Three floating pulleys share one motor's pull among a robot hand's fingers. Each rides in a slider, and one design must serve all three. Datum: the pulley's axis is y, which points to the lane's floor, and z points along the lane toward the pulley's cord.

- Pulley: 9.4 mm across, 3 mm wide, on a 2 mm steel pin 8 mm long.
- Lane: 10.6 mm wide, 8.8 mm deep between floor and cover, the shortest 55.7 mm long. Stroke 37 mm, with at least 4 mm to spare.
- A 0.8 mm cord is tied to the tail and pulls along −z on the centre line, with 62 N, 125 N at peak. Its knot must not drag on the lane.
- One slider carries a magnet, 2 mm across and 1 mm thick, at x = −2.8, z = −6.9 in its floor side.
- A slack cord must not leave the pulley.
- 30 a year.

The lane leaves 55.7 − 37 − 4 = 14.7 mm for the slider, so it is 14 mm long. It is 10 mm wide and 8.2 mm thick, which gives 0.3 mm of play on every side, enough for sintered nylon to slide freely. PA12 is also light and slides well.

The pulley sits in a 3.4 mm slot, open at the head. The slot's floor is 0.3 mm from the rim, less than the cord's thickness, so a slack cord stays in the groove. Two cheeks of 2.4 mm hold the pin. It reaches 2.3 mm into each, so at 125 N it presses on them with 125 / (2 × 2 × 2.3) = 14 MPa, for short peaks only. The pin is shorter than the slider is thick, so floor and cover keep it in and it needs no fixing.

The cord is tied through a 1.6 mm eye in the tail, and grooves sink its loop below both sliding faces. Every slider has the magnet's hole, so there is only one shape to print.

CAD program (FreeCAD, mm):

```python
"""Slider."""

import FreeCAD as App
import Part
from FreeCAD import Vector

TENDON_D = 0.8
TENDON_HOLE = 1.6
SLIP = 0.2
MAGNET_D = 2
MAGNET_SINK = 1.2
SLIDER_MAGNET = (-2.8, -6.9)
PULLEY_D = 9.4
PULLEY_T = 3
PIN_D = 2
KEEPER_GAP = 0.3
SLIDER_W, SLIDER_T, SLIDER_HEAD, SLIDER_TAIL, SLIDER_EYE = 10, 8.2, 5, 9, 7


def block(x, y, z):
    """A box between two values on each axis."""
    return Part.makeBox(x[1] - x[0], y[1] - y[0], z[1] - z[0], Vector(x[0], y[0], z[0]))


def rods_y(spots, y, d):
    """Bosses or holes along y, at each (x, z)."""
    return [Part.makeCylinder(d / 2, y[1] - y[0], Vector(x, y[0], z), Vector(0, 1, 0)) for x, z in spots]


def about(middle, width):
    return middle - width / 2, middle + width / 2


piece = block(about(0, SLIDER_W), about(0, SLIDER_T), (-SLIDER_TAIL, SLIDER_HEAD))
piece = piece.makeFillet(2, [e for e in piece.Edges if e.BoundBox.YLength > SLIDER_T / 2])
piece = piece.cut(rods_y([(0, 0)], about(0, SLIDER_T), PIN_D + SLIP))
piece = piece.cut(rods_y([(0, -SLIDER_EYE)], about(0, SLIDER_T), TENDON_HOLE))
piece = piece.cut(block(about(0, SLIDER_W), about(0, PULLEY_T + 0.4), (-PULLEY_D / 2 - KEEPER_GAP, SLIDER_HEAD)))
for face in about(0, SLIDER_T):  # the cord's loop lies below the sliding faces
    piece = piece.cut(block(about(0, TENDON_D + 0.6), about(face, 2.6), (-SLIDER_TAIL, -SLIDER_EYE)))
piece = piece.cut(rods_y([SLIDER_MAGNET], (SLIDER_T / 2 - MAGNET_SINK, SLIDER_T), MAGNET_D + SLIP))  # only one of the three sliders gets a magnet

result = piece.removeSplitter()
Part.show(result)
```
